- Closes the battery bay in the belly of a robot vacuum and carries the pack. Opened only for service, with a screwdriver.
- Datum: robot's centre on the floor; y rearward, z up. Belly at z 10, ledge for the door at z 12.
- Bay opening: x −49 to 38, y −100 to −31. The front wall at y −100 has no ledge.
- Two screw bosses at (±62, −71), faces at z 14.2, for 2.6 mm tapping screws with heads 4.9 × 2.2.
- Pack: 74 × 67 × 19, 195 g, lying on the door; 77 N in a parcel shock of 40 g.
- Behind it: the suction mouth from y −20.5, and plates whose edges run from (±60, −39) to (±41, −12).
- Beside it: the side brushes' dishes, sunk into the belly with a radius of 38 about (±92, −90); they rise from z 10 at the rim to z 17.5 at a radius of 22.
- Nothing may hang below the belly. Dusty, sometimes damp floors.
- 50,000 a year.

The door fills the 2 mm between belly and ledge, so it is a flat 2 mm ABS moulding that lies flush. It spans x ±52 and ends at y −26, which covers the bay with a margin on the ledge. The front edge stops 0.2 short of the bay's wall. The rear corners have a radius of 12 to clear the slanting plates.

Two 10 mm wide ears reach the bosses. Their ends lie in the brushes' dishes and are not flush there: they stand up to 3.5 proud of the dish, and the bristles pass about 4 below them. Each carries a raised collar, 8.2 across, so that the screw head sits in a 2.4 deep counterbore below the surface and still clamps 1.8 of plastic.

The ears are the weak spot. In the parcel shock each takes at least 38 N at a lever of 10; on a 10 × 2 section that is 57 MPa or more, above ABS's 40 or so. The packing must therefore bear on the door. In normal use the pack weighs 2 N, and the stress is under 2 MPa.

The part in build123d (millimetres):

```python
"""Battery door."""

import math
from build123d import *

DRAFT = 0.7
BELLY = 10
FLOOR = 12
SIDES = (1, -1)
BAY_L = 69
BAY_Y = -65.5
DOOR_SCREW, DOOR_BACK = (62, -71), -26


def both(*points):
    """The points and their mirror images on the right side."""
    return [(side * p[0], *p[1:]) for side in SIDES for p in points]


def disc(d, *at):
    with BuildSketch() as s:
        with Locations(*(at or [(0, 0)])):
            Circle(d / 2)
    return s.sketch


def outline(*corners):
    """A polygon; a third number rounds that corner."""
    with BuildSketch() as s:
        Polygon(*[c[:2] for c in corners], align=None)
        for x, y, r in (c for c in corners if len(c) == 3):
            fillet(s.vertices().sort_by_distance((x, y, 0))[0], r)
    return s.sketch


def symmetric(*corners):
    return outline(*corners, *[(-c[0], *c[1:]) for c in corners[::-1]])


def bar(a, b, width):
    with BuildSketch() as s:
        with Locations(Location(((a[0] + b[0]) / 2, (a[1] + b[1]) / 2), math.degrees(math.atan2(b[1] - a[1], b[0] - a[0])))):
            SlotCenterToCenter(math.dist(a, b), width)
    return s.sketch


def prism(sketch, z0, z1, draft=DRAFT, on=Plane.XY):
    """The sketch at z0, drawn to z1 and narrowing by the draft on the way."""
    way, solids = Vector(0, 0, math.copysign(1, z1 - z0)), []
    for face in sketch.faces():
        solid = Solid.extrude(face.moved(Pos(0, 0, z0)), way * abs(z1 - z0))
        if draft:
            solid = solid.draft([f for f in solid.faces() if abs(f.normal_at().Z) < 0.5], Plane((0, 0, z0), z_dir=way), draft)
        solids.append(solid.moved(on.location))
    return solids


def pad(sketch, z0, z1, draft=DRAFT, on=Plane.XY):
    add(prism(sketch, z0, z1, draft, on))


def pocket(sketch, z0, z1, draft=DRAFT, on=Plane.XY):
    add(prism(sketch, z0, z1, draft, on), mode=Mode.SUBTRACT)


def holes(d, z0, z1, *at, on=Plane.XY):
    pocket(disc(d, *at), z0, z1, 0, on)


def door_plan(more=0.0):
    front, ear = BAY_Y - BAY_L / 2 + 0.2, DOOR_SCREW
    plate = symmetric((52 + more, front - more, 3), (52 + more, DOOR_BACK + more, 12))
    return plate + bar((-ear[0], ear[1]), ear, 10 + 2 * more)


with BuildPart() as p:
    pad(door_plan(), BELLY, FLOOR, 0)
    pad(disc(8.2, *both(DOOR_SCREW)), FLOOR, 14.2, 0)
    holes(5.4, BELLY, 12.4, *both(DOOR_SCREW))
    holes(2.9, BELLY, 15, *both(DOOR_SCREW))

result = p.part
```
